This is the front left leg of a low table in joined-stool style; a half turn gives the rear one, so 800 are needed a year. It leans back 9 degrees from a level floor to the table top's underside at 430 mm. Measured from the foot's centre, it takes four rails. Towards the right: a 44 x 20 mm stretcher leaning with the leg, centred 61 mm up the leg and 8.5 mm forward of its axis, and an upright 65 x 20 mm apron centred 59 mm back. Towards the rear: an upright 44 x 20 mm stretcher on the axis, centred 68 mm up, and a 65 x 20 mm apron 8.5 mm outboard. Both aprons end level with the head. A hanging leaf rests its 3 mm pad on the leg's front, 289 mm up. The leg carries about 96 N indoors.

The rails need flat faces at foot and head, and the style wants turning between them. The leg is therefore a 45 mm oak square, sawn at 9 degrees at both ends, with its corners left on for the lowest 96 mm and the top 75 mm or so.

Between these blocks a lathe cuts beads, vases and a ball. The largest radius is 22 mm, inside the square's 22.5 mm, so nothing has to be glued on. The thinnest hollow is 30 mm across. Even with the leg's whole 68 mm of lean as lever, 96 N gives 96 × 68 / 2,650 = 2.5 MPa there.

The upper vase stands the same way up as the lower one. Its belly comes 294 mm along the leg, where the leaf's pad lands, and the wood above it falls away from the leaf.

Ten 8 mm dowel holes, 17 mm deep, take the rails: two for each stretcher and three for each apron. A 2 mm chamfer protects the foot's edges. The leg is painted once the frame is glued, all but its head, which is masked because the table top turns on it.

The model, in FreeCAD:

```python
"""Left leg, drawn upright about its own axis, with the foot's centre at the origin, right at +X and rear at +Y.

The floor and the table top slope by 9 degrees instead. FOOT_Y and INSIDE_Y are measured from the table's middle.
"""

import math
import FreeCAD as App
import Part
from FreeCAD import Vector

HEIGHT = 450
PANEL_T = 20
FRAME_H = HEIGHT - PANEL_T
LEG = 45
FOOT_Y = 129  # the leg's axis at the floor
SPLAY = 9
ARRIS_R = 2  # on legs and rails
FOOT_CHAMFER = 2
POMMEL = (32, 96.5)  # where the corners of the square begin to be turned off
BEAD_R, BEAD_H, BEADS = 21.5, 9, (113, 135)  # two beads, at these heights
FILLET_R, FILLET_H = 18, 2  # the flat on each side of a bead
SCOTIA_R = 15  # the hollow between the beads
NECK_R, NECK = 15.5, (149, 156)  # the vase rises from its neck through flank and belly to a crease
FLANK, BELLY, CREASE = (19, 177), (22, 195), (16.5, 215)
BALL = (20.5, 228)  # beads and pommel repeat, mirrored, above it
BEAD_HALF = BEAD_H / 2 + FILLET_H
VASE_PITCH = 2 * BALL[1] - CREASE[1] - BEADS[1] - BEAD_HALF  # a second vase stands on the ball, the same way up so that it clears the leaf
STRETCHER_T = 20
LONG_STRETCHER_UP = 61  # along the leg
SHORT_STRETCHER_Z = 68
SETBACK = 4  # of long stretchers and short aprons from the legs' outer faces
APRON_H, BOARD_T = 65, 20
INSIDE_Y = 60  # inner face of the long aprons
APRON_Z = FRAME_H - APRON_H / 2
DOWEL_D = 8
IN_LEG = 16
GLUE_ROOM = 1
STRETCHER_DOWELS = (-11, 11)
APRON_DOWELS = (-20, -2, 16)
SLOPE = math.tan(math.radians(SPLAY))
SIN, COS = math.sin(math.radians(SPLAY)), math.cos(math.radians(SPLAY))
LEG_BORE = IN_LEG + GLUE_ROOM


def line(start, end):
    """Straight edge between two (radius, height) points."""
    return Part.LineSegment(Vector(start[0], 0, start[1]), Vector(end[0], 0, end[1])).toShape()


def arc(start, middle, end):
    """Arc through three (radius, height) points."""
    return Part.Arc(*[Vector(r, 0, z) for r, z in (start, middle, end)]).toShape()


def arc_middle(upright, end):
    """Middle of the arc that runs parallel to the leg at its upright end."""
    dx, dz = end[0] - upright[0], end[1] - upright[1]
    radius = (dx**2 + dz**2) / (2 * dx)
    angle = math.atan2(dx, abs(dz))
    return (upright[0] + radius * (1 - math.cos(angle)),
            upright[1] + math.copysign(radius * math.sin(angle), dz))


def beads(low, high):
    """Two beads with their flats and the hollow between them."""
    low_start, low_end = (FILLET_R, low - BEAD_H / 2), (FILLET_R, low + BEAD_H / 2)
    high_start, high_end = (FILLET_R, high - BEAD_H / 2), (FILLET_R, high + BEAD_H / 2)
    scotia_start, scotia_end = (FILLET_R, low + BEAD_HALF), (FILLET_R, high - BEAD_HALF)
    return [
        line((FILLET_R, low - BEAD_HALF), low_start),
        arc(low_start, (BEAD_R, low), low_end),
        line(low_end, scotia_start),
        arc(scotia_start, (SCOTIA_R, (low + high) / 2), scotia_end),
        line(scotia_end, high_start),
        arc(high_start, (BEAD_R, high), high_end),
        line(high_end, (FILLET_R, high + BEAD_HALF)),
    ]


def vase(up, start_r, end_r):
    """A vase from its foot through neck, flank and belly to its top."""
    start, end = (start_r, BEADS[1] + BEAD_HALF + up), (end_r, CREASE[1] + up)
    neck_low, neck_high = (NECK_R, NECK[0] + up), (NECK_R, NECK[1] + up)
    flank, belly = (FLANK[0], FLANK[1] + up), (BELLY[0], BELLY[1] + up)
    return [
        arc(start, arc_middle(neck_low, start), neck_low),
        line(neck_low, neck_high),
        arc(neck_high, arc_middle(neck_high, flank), flank),
        arc(flank, arc_middle(belly, flank), belly),
        arc(belly, arc_middle(belly, end), end),
    ]


# square leg, cut parallel to the floor at both ends
half = LEG / 2
rise = half * SLOPE
length = FRAME_H / COS
side = Part.makePolygon([
    Vector(-half, -half, -rise),
    Vector(-half, half, rise),
    Vector(-half, half, length + rise),
    Vector(-half, -half, length - rise),
    Vector(-half, -half, -rise),
])
leg = Part.Face(side).extrude(Vector(LEG, 0, 0))
foot = min(leg.Faces, key=lambda f: f.CenterOfMass.z)
leg = leg.makeChamfer(FOOT_CHAMFER, foot.Edges)
square = Part.makeBox(LEG, LEG, 2 * HEIGHT, Vector(-half, -half, -HEIGHT))
arrises = [e for e in square.Edges if abs(e.tangentAt(e.FirstParameter).z) > 0.9]
leg = leg.common(square.makeFillet(ARRIS_R, arrises))

# the turning between the leg's two square blocks
pommel_top = (POMMEL[0], 2 * BALL[1] - POMMEL[1])
outline = [line(POMMEL, (FILLET_R, BEADS[0] - BEAD_HALF))]
outline += beads(*BEADS)
outline += vase(0, FILLET_R, CREASE[0])
outline.append(arc(CREASE, BALL, (CREASE[0], 2 * BALL[1] - CREASE[1])))
outline += vase(VASE_PITCH, CREASE[0], FILLET_R)
outline += beads(2 * BALL[1] - BEADS[1], 2 * BALL[1] - BEADS[0])
outline.append(line((FILLET_R, 2 * BALL[1] - BEADS[0] + BEAD_HALF), pommel_top))
outline.append(line(pommel_top, POMMEL))
leg = leg.cut(Part.Face(Part.Wire(outline)).revolve(Vector(0, 0, 0), Vector(0, 0, 1), 360))

# dowel holes for the long rails, square to the leg
apron_y = FOOT_Y - INSIDE_Y - BOARD_T / 2
long_seats = [(SETBACK + STRETCHER_T / 2 - LEG / 2, LONG_STRETCHER_UP + z) for z in STRETCHER_DOWELS]
long_seats += [
    (apron_y * COS - (APRON_Z + z) * SIN, apron_y * SIN + (APRON_Z + z) * COS)
    for z in APRON_DOWELS
]
for y, z in long_seats:
    bottom = Vector(LEG / 2 - LEG_BORE, y, z)
    leg = leg.cut(Part.makeCylinder(DOWEL_D / 2, 2 * LEG_BORE, bottom, Vector(1, 0, 0)))

# dowel holes for the short rails, level with the floor
short_seats = [(0, SHORT_STRETCHER_Z + z) for z in STRETCHER_DOWELS]
short_seats += [(SETBACK + BOARD_T / 2 - LEG / 2, APRON_Z + z) for z in APRON_DOWELS]
level = Vector(0, COS, SIN)
for x, z in short_seats:
    bottom = Vector(x, LEG / 2, z / COS + rise) - level * LEG_BORE
    leg = leg.cut(Part.makeCylinder(DOWEL_D / 2, 2 * LEG_BORE, bottom, level))

result = leg
Part.show(result)
```
